The elbow of a robot for 165 kg payload joins the lower arm to the forearm and carries four motors. The datum is the elbow axis (y) at the arm's middle plane, with x forward and z up. At y = 190 mm sits a reducer with a 284 mm pilot and 16 M10 on 304 mm. Its motor sits at y = 127, facing the other way, with a 114.3 mm pilot and four M12 on 200 mm. The forearm bolts on at x = 275, z = 225, with a 200 mm spigot and 12 M12 on 256 mm. Gears up to 134 mm across come with it, between x = 174 and 246. Three motors with 110 mm pilots and four M8 on 145 mm drive them from x = 145, at (y, z) = (±68, 298) and (0, 165). Elbow torque peaks at 7,800 N·m, and end stops push with 62 kN at 210 mm radius. Need: 2,000 a year, light, grease-tight.

A reducer ring and a closed gear box, set at right angles, have to act as one stiff piece at the end of a long arm. Sand-cast A356 keeps it light, and cores form the gear room.

The room runs from x = 166 to 251 and takes the three gears side by side. Its 21 mm rear wall keeps the motors' M8 threads blind, so no grease leaves there. The front wall is 24 mm thick, and eight of the forearm's twelve M12 holes, 35 mm deep with their drill points, break into the room outside the O-ring. The forearm's screws must therefore be set with thread lock, which seals them. The 200 mm front bore lets the 134 mm gears enter with the forearm.

The junction of box and ring is the critical place. A collar of 274 mm bore with a 28 mm wall surrounds the elbow motor and sweeps into the box, with pockets that leave ribs. Stress there is estimated at 65 MPa at the elbow's peak, still to be tested.

Lugs for the stop buffers grow out of the ring and fade into the web. Pilots are bored in the milled faces. The elbow motor's pilot is bored through from the reducer's side, so both lie in line.

CAD program (FreeCAD, mm):

```python
"""Elbow housing."""

import math
import FreeCAD as App
import Part
from FreeCAD import Vector

ELBOW_Z = 225
J3_TRAVEL = (-185, 78)
PITCH = {3: 0.5, 4: 0.7, 5: 0.8, 6: 1, 8: 1.25, 10: 1.5, 12: 1.75, 16: 2, 20: 2.5}
TAP_DRILL = {3: 2.5, 4: 3.3, 5: 4.2, 6: 5, 8: 6.8, 10: 8.5, 12: 10.2, 16: 14, 20: 17.5}
CLEAR = {3: 3.4, 4: 4.5, 5: 5.5, 6: 6.6, 8: 9, 10: 11, 12: 13.5, 16: 17.5, 20: 22}  # ISO 273, medium
LEAD = 0.5
DRAFT = 1.5
CORD, GROOVE_W, GROOVE_DEPTH = 3, 4, 2.3  # O-rings, squeezed by 23%, and their grooves
SEAL_LEAD = (1.1, 3)  # width and length of the 20 degree lead-in of a bore that an O-ring enters, ISO 3601-2
ROOT_RING = 215
BOSS = [(0, -32), (21, -32), (17, 0), (0, 0)]  # a cast boss for an M8 screw
SOCKET_HOLES = (32, 70)
OVERTRAVEL = 2
J3_STOP_R, J3_STOP_Y, J3_LUG_HALF, J3_LUG_ANGLE = 210, 198, 24, 8  # the stops of axis 3, between arm and elbow
J3_BUFFER_LENGTH = 44
PAD_X = 64
J3_SEAT, J3_MOUNT, ELBOW_R, ELBOW_WEB = 127, 190, 180, (142, 176)
COLLAR_BORE, COLLAR_WALL, COLLAR_CROWN, COLLAR_BLEND = 274, 28, 70, 30  # a collar round motor 3 ties the gear box to the ring
BOX_BACK, BOX_FRONT, BOX_HALF, BOX_TOP, BOX_LOW, BOX_BORE, BOX_ROOM = 145, 275, 146, 372, 88, 200, (166, 251)
ROOT_D = 290
ROOT_CIRCLE = 256
GEAR_MODULE = 2
J4_GEAR_TEETH, J6_GEAR_TEETH, J4_PINION_TEETH = 65, 30, 35
MAIN_MOTOR = {"pilot": 114.3, "circle": 200, "m": 12}
WRIST_MOTOR = {"pilot": 110, "circle": 145, "m": 8}
MOTOR_PILOT_L = 5
J3_REDUCER_PILOT = (284, 28)
J3_CASE_CIRCLE = 304


def spaced(count, first=0):
    return [first + 360 * k / count for k in range(count)]


def pos(x, y, z=0):
    return App.Placement(Vector(x, y, z), App.Rotation())


def up(z):
    return pos(0, 0, z)


def turn_about(axis, angle):
    return App.Placement(Vector(), App.Rotation(Vector(*axis), angle))


def plane(origin, x_dir, z_dir):
    x_dir, z_dir = Vector(*x_dir), Vector(*z_dir)
    return App.Placement(Vector(*origin), App.Rotation(x_dir, z_dir.cross(x_dir), z_dir, "ZXY"))


def at_x(x=0, y=0, z=0, way=1):
    return plane((x, y, z), (0, 0, 1), (way, 0, 0))


def at_y(x=0, y=0, z=0, way=1):
    return plane((x, y, z), (0, 0, 1), (0, way, 0))


def at_z(x=0, y=0, z=0, way=1):
    return plane((x, y, z), (1, 0, 0), (0, 0, way))


def side_view(y):
    """For outlines in x and z; its normal is -y."""
    return plane((0, y, 0), (1, 0, 0), (0, -1, 0))


def front_view(x):
    """For outlines in y and z; its normal is +x."""
    return plane((x, 0, 0), (0, 1, 0), (1, 0, 0))


def polar(r, angle):
    return r * math.cos(math.radians(angle)), r * math.sin(math.radians(angle))


def on_circle(place, d, angles):
    return [place * pos(*polar(d / 2, angle)) for angle in angles]


def on_squares(places, d):
    return [hole for place in places for hole in on_circle(place, d, spaced(4, 45))]


def on_corners(place, length, width):
    return [place * pos(i * length / 2, j * width / 2) for i in (-1, 1) for j in (-1, 1)]


UPPER_Z, UPPER_Y = polar(GEAR_MODULE * (J4_GEAR_TEETH + J4_PINION_TEETH) / 2, 43)
J3_MOTOR_SEAT = at_y(0, J3_SEAT, 0, -1)
WRIST_MOTOR_SEATS = [at_x(BOX_BACK, UPPER_Y, ELBOW_Z + UPPER_Z, -1), at_x(BOX_BACK, -UPPER_Y, ELBOW_Z + UPPER_Z, -1),
                     at_x(BOX_BACK, 0, ELBOW_Z - GEAR_MODULE * J6_GEAR_TEETH, -1)]
J3_FACE = at_y(y=J3_MOUNT)
J3_STOPS = [turn_about((0, 1, 0), -limit - way * OVERTRAVEL - J3_LUG_ANGLE) for limit, way in zip(J3_TRAVEL, (-1, 1))]  # the lower arm's lug at each stop, seen from the elbow
J3_BUFFER_SEATS = [stop * at_x(way * (J3_LUG_HALF + J3_BUFFER_LENGTH), J3_STOP_Y, -J3_STOP_R, -way) * turn_about((1, 0, 0), -way * DRAFT)
                   for stop, way in zip(J3_STOPS, (-1, 1))]
ELBOW_CLAMP = pos(188, ELBOW_WEB[1] + 10, 212)
ELBOW_CLAMP_HOLES = [ELBOW_CLAMP * at_y(x) for x in (-PAD_X, PAD_X)]
ELBOW_GREASE = [J3_MOTOR_SEAT * pos(108, 0), at_z(240, 80, BOX_TOP)]
ELBOW_VENT = at_z(240, -80, BOX_TOP)
WEB_HOLES = [at_y(x, ELBOW_WEB[1], z) for x, z in ((200, -36), (128, 262))]  # hold the casting on the machine
BOX_TOP_HOLES = [at_z(200, y, BOX_TOP) for y in (-40, 40)]
OUTLET_PLACE = at_x(BOX_FRONT, 20, 5)
OUTLET_D = 22
ZERO_D, ZERO_DEPTH = 6, 9
ZERO_HOLES = [at_x(-ELBOW_R - 1, 175, 0, -1)]


def outline(points, z=0, inset=0):
    """A polygon; a third number rounds that corner. The inset moves all its sides inwards."""
    area = sum(a[0] * b[1] - b[0] * a[1] for a, b in zip(points, points[1:] + points[:1]))
    if area < 0:
        points = points[::-1]
    corners = []
    for before, corner, after in zip(points[-1:] + points[:-1], points, points[1:] + points[:1]):
        way_in = math.atan2(corner[1] - before[1], corner[0] - before[0])
        way_out = math.atan2(after[1] - corner[1], after[0] - corner[0])
        turn = (way_out - way_in + math.pi) % (2 * math.pi) - math.pi
        side = 1 if turn > 0 else -1
        radius = corner[2] - side * inset if len(corner) == 3 else 0
        ahead = Vector(math.cos(way_in), math.sin(way_in), 0)
        left = Vector(-ahead.y, ahead.x, 0)
        tip = Vector(corner[0], corner[1], z) + left * inset - ahead * (inset * math.tan(turn / 2))
        reach = radius * math.tan(abs(turn) / 2)
        start = tip - ahead * reach
        end = tip + Vector(math.cos(way_out), math.sin(way_out), 0) * reach
        arc = []
        if radius:
            first = way_in - math.pi / 2 if turn > 0 else way_out + math.pi / 2
            arc = [Part.makeCircle(radius, start + left * (side * radius), Vector(0, 0, 1),
                                   math.degrees(first), math.degrees(first + abs(turn)))]
        corners.append((start, end, arc))
    edges = []
    for (_, end, arc), (start, _, _) in zip(corners, corners[1:] + corners[:1]):
        edges += arc + [Part.LineSegment(end, start).toShape()]
    return Part.Wire(edges)


def oblong(x0, x1, y0, y1, *radius):
    return [(x0, y0, *radius), (x1, y0, *radius), (x1, y1, *radius), (x0, y1, *radius)]


def placed(shape, place):
    return shape.transformed(place.toMatrix())


def turned(profile, place=App.Placement()):
    """Revolves a half section of (radius, height) about the place's z."""
    solid = Part.Face(outline(profile)).revolve(Vector(0, 0, 0), Vector(0, 1, 0), 360)
    return placed(solid, place * turn_about((1, 0, 0), 90))


def prism(points, place, length):
    return placed(Part.Face(outline(points)).extrude(Vector(0, 0, length)), place)


def drafted(points, place, rise, fall=0, draft=DRAFT, edge=0):
    """An outline drawn from its parting plane to both sides with draft; edge rounds the far rims."""
    block = None
    for length, way in ((rise, 1), (fall, -1)):
        if length:
            if draft:
                inset = length * math.tan(math.radians(draft))
                half = Part.makeLoft([outline(points), outline(points, length, inset)], True, True)
            else:
                half = Part.Face(outline(points)).extrude(Vector(0, 0, length))
            if edge:
                half = half.makeFillet(edge, [e for e in half.Edges if e.CenterOfMass.z > length - 0.01])
            if way < 0:
                half = half.mirror(Vector(0, 0, 0), Vector(0, 0, 1))
            block = block.fuse(half) if block else half
    return placed(block, place)


def repeated(profile, places):
    tool = turned(profile)
    return [placed(tool, place) for place in places]


def drill_point(d, angle=140):
    return d / 2 / math.tan(math.radians(angle / 2))


def drilled(places, d, depth):
    return repeated([(0, 0), (d / 2, 0), (d / 2, -depth), (0, -depth)], places)


def tapped(places, m, depth, core=0):
    """Blind threads; the core hole runs three pitches deeper unless its depth is given."""
    r, core = TAP_DRILL[m] / 2, core or depth + 3 * PITCH[m]
    return repeated([(0, 0), (m / 2, 0), (m / 2, -depth), (r, -depth), (r, -core), (0, -core - drill_point(2 * r))], places)


def reamed(places, d, depth, angle=140):
    """Blind dowel holes, with the drill's hole beyond the reamed length."""
    r = d / 2 - 0.1
    return repeated([(0, 0), (d / 2, 0), (d / 2, -depth), (r, -depth), (r, -depth - 0.5), (0, -depth - 0.5 - drill_point(2 * r, angle))], places)


def bored(places, d, depth, lead=(LEAD, LEAD)):
    """Seats for pilots and bearings, with a lead-in."""
    return repeated([(0, 0), (d / 2 + lead[0], 0), (d / 2, -lead[1]), (d / 2, -depth), (0, -depth)], places)


def cone(place, d0, d1, length):
    """Its seam is on the place's -x side."""
    return turned([(0, 0), (d0 / 2, 0), (d1 / 2, length), (0, length)], place * turn_about((0, 0, 1), 180))


def face_groove(place, ring):
    """For an O-ring of that bore."""
    middle = (ring + CORD) / 2
    return [turned(oblong(middle - GROOVE_W / 2, middle + GROOVE_W / 2, -GROOVE_DEPTH, 0), place)]


def motor_seat(places, motor, wall):
    return bored(places, motor["pilot"], MOTOR_PILOT_L + 1) + tapped(on_squares(places, motor["circle"]), motor["m"], wall)


def elbow_collar():
    """It rises from the back of the ring and sweeps into the gear box and the apron, so that they carry the forearm's sideways moment as one deep section."""
    foot = side_view(ELBOW_WEB[0] + 2)
    plan = [(-110, -136), (10, -188, 170), (BOX_FRONT - 14, -66), (BOX_FRONT - 14, 170), (-66, 170, 150), (-110, 136)]
    collar = drafted(plan, foot, 150, draft=2)
    collar = collar.cut(cone(foot, COLLAR_BORE, COLLAR_BORE + 16, 150))
    wall = COLLAR_BORE / 2 + COLLAR_WALL
    for pocket in ([(120, -110, 12), (BOX_FRONT - 18, -44, 20), (BOX_FRONT - 18, BOX_LOW + 8, 12), (wall, BOX_LOW - 6, COLLAR_BLEND), (wall, -50, 40)],
                   [(76, 146, 12), (BOX_BACK + 4, 96, 12), (BOX_BACK + 4, 146, 12)]):  # they leave a round wall and two ribs
        collar = collar.cut(drafted(pocket, foot * up(160), 0, 159, draft=0, edge=8))
    heel = [(-112, -20), (-112, ELBOW_WEB[0])]
    return collar.cut(prism(heel + [(BOX_BACK - 16, COLLAR_CROWN + 16, COLLAR_BLEND), (BOX_BACK + 70, COLLAR_CROWN - 70, COLLAR_BLEND),
                                    (BOX_FRONT, COLLAR_CROWN - 70), (BOX_FRONT, -20)], up(-200), 400))


def elbow_casting():
    box = [(-BOX_HALF, BOX_TOP - 3, 16), (-BOX_HALF, 190, 60), (-84, BOX_LOW, 24), (BOX_HALF + 4, BOX_LOW, 8), (BOX_HALF + 4, BOX_TOP - 3, 16)]
    casting = prism(box, front_view(BOX_BACK), BOX_FRONT - BOX_BACK - 6)
    casting = casting.makeFillet(6, [e for e in casting.Edges if e.CenterOfMass.x > BOX_FRONT - 6.01])
    web = [(20, -174), (BOX_FRONT - 8, -70, 20), (BOX_FRONT - 8, 270, 30), (BOX_BACK + 4, 290, 30), (50, 246, 40), (6, 170), (-84, 140)]
    ring = [(0, J3_SEAT), (128, J3_SEAT), (131, J3_SEAT + 2.5, 3), (142, J3_SEAT + 2.5, 4), (150, 138, 4), (ELBOW_R, 138, 10),
            (ELBOW_R + 1, sum(ELBOW_WEB) / 2), (ELBOW_R, J3_MOUNT), (0, J3_MOUNT)]
    parts = [
        cone(at_x(BOX_FRONT - 20, 0, ELBOW_Z), ROOT_D + 4, ROOT_D, 20),
        drafted(oblong(170, 256, -100, 100, 12), up(BOX_TOP - 8), 8, draft=10),  # pad for equipment
        drafted(oblong(-116, 160, -72, 120, 18), front_view(BOX_FRONT - 18), 14, 14, edge=5),  # apron in front of the motor
        drafted(oblong(-30, 30, -50, 50, 8), OUTLET_PLACE * up(-6), 6, draft=10),
        drafted(web, side_view(sum(ELBOW_WEB) / 2), 17, 17, edge=5),
        turned(ring, at_y() * turn_about((0, 0, 1), 90)),  # its seam lies in the web
    ]
    parts += repeated(BOSS, ELBOW_CLAMP_HOLES)
    parts.append(elbow_collar())
    for stop, way in zip(J3_STOPS, (-1, 1)):  # lugs for the stop buffers, which grow out of the ring and fade into the web
        face, foot, top = J3_LUG_HALF + J3_BUFFER_LENGTH, ELBOW_WEB[1] - 0.5, J3_STOP_Y + 17
        low, high = (face + (y - J3_STOP_Y) * math.tan(math.radians(DRAFT)) for y in (foot + 0.7, top))
        ramp = [(face - 7, foot - 3), (face - 7, foot), (low, foot + 0.7, 5), (high, top, 1.5), (face + 39, top, 3), (face + 45, foot + 1, 8), (face + 60, foot), (face + 60, foot - 3)]
        parts.append(prism([(way * x, *rest) for x, *rest in ramp], stop * up(-J3_STOP_R - 20), 56))
    for part in parts:
        casting = casting.fuse(part)
    return casting


def elbow_room():
    """The cored room of the wrist motors' gears."""
    room = prism([(-116, 346, 40), (-128, 200, 50), (-60, 112, 30), (60, 112, 30), (128, 200, 50), (116, 346, 40)], front_view(BOX_ROOM[0]), BOX_ROOM[1] - BOX_ROOM[0])
    room = room.makeFillet(5, [e for e in room.Edges if e.BoundBox.XLength < 1])
    parts = [
        drafted(oblong(40, ELBOW_WEB[0] + 4, 110, 266, 20), front_view(BOX_ROOM[0] + 40), 28, 38, edge=5),
        cone(at_x(BOX_ROOM[1] - 10, 0, ELBOW_Z), BOX_BORE - 7, BOX_BORE - 9, 50),
        cone(at_x(BOX_ROOM[1] - 2, UPPER_Y, ELBOW_Z + UPPER_Z), 26, 22, 11),  # room for a draw screw's head
    ]
    parts += [cone(seat * up(-30), 82, 80, 45) for seat in WRIST_MOTOR_SEATS]
    for part in parts:
        room = room.fuse(part)
    return room


root = at_x(BOX_FRONT, 0, ELBOW_Z)
housing = elbow_casting().cut(elbow_room())
for tools in (
    bored([J3_FACE], J3_REDUCER_PILOT[0], J3_REDUCER_PILOT[1] + 1, SEAL_LEAD),
    tapped(on_circle(J3_FACE, J3_CASE_CIRCLE, spaced(16, 11.25)), 10, 23),
    drilled([J3_MOTOR_SEAT], MAIN_MOTOR["pilot"], 36),  # bored through from the reducer's side, in line with its pilot
    motor_seat([J3_MOTOR_SEAT], MAIN_MOTOR, 23),
    motor_seat(WRIST_MOTOR_SEATS, WRIST_MOTOR, 13),
    bored([root], BOX_BORE, BOX_FRONT - BOX_ROOM[1] + 1),
    face_groove(root, ROOT_RING),
    tapped(on_circle(root, ROOT_CIRCLE, spaced(12, 15)), 12, 28),
    reamed([root * pos(-ROOT_CIRCLE / 2, 0)], 12, 14),
    tapped(BOX_TOP_HOLES, 10, 18),
    drilled(WEB_HOLES, CLEAR[8], ELBOW_WEB[1] - ELBOW_WEB[0]),
    tapped(ELBOW_CLAMP_HOLES, 8, 16),
    tapped(ELBOW_GREASE + [ELBOW_VENT], 6, 12, core=37),
    tapped(on_corners(OUTLET_PLACE, *SOCKET_HOLES), 4, 10),
    drilled([OUTLET_PLACE], OUTLET_D, 40),
    tapped(J3_BUFFER_SEATS, 8, 18),
    reamed(ZERO_HOLES, ZERO_D, ZERO_DEPTH, 118),
):
    housing = housing.cut(tools)

result = housing.removeSplitter()
Part.show(result)
```
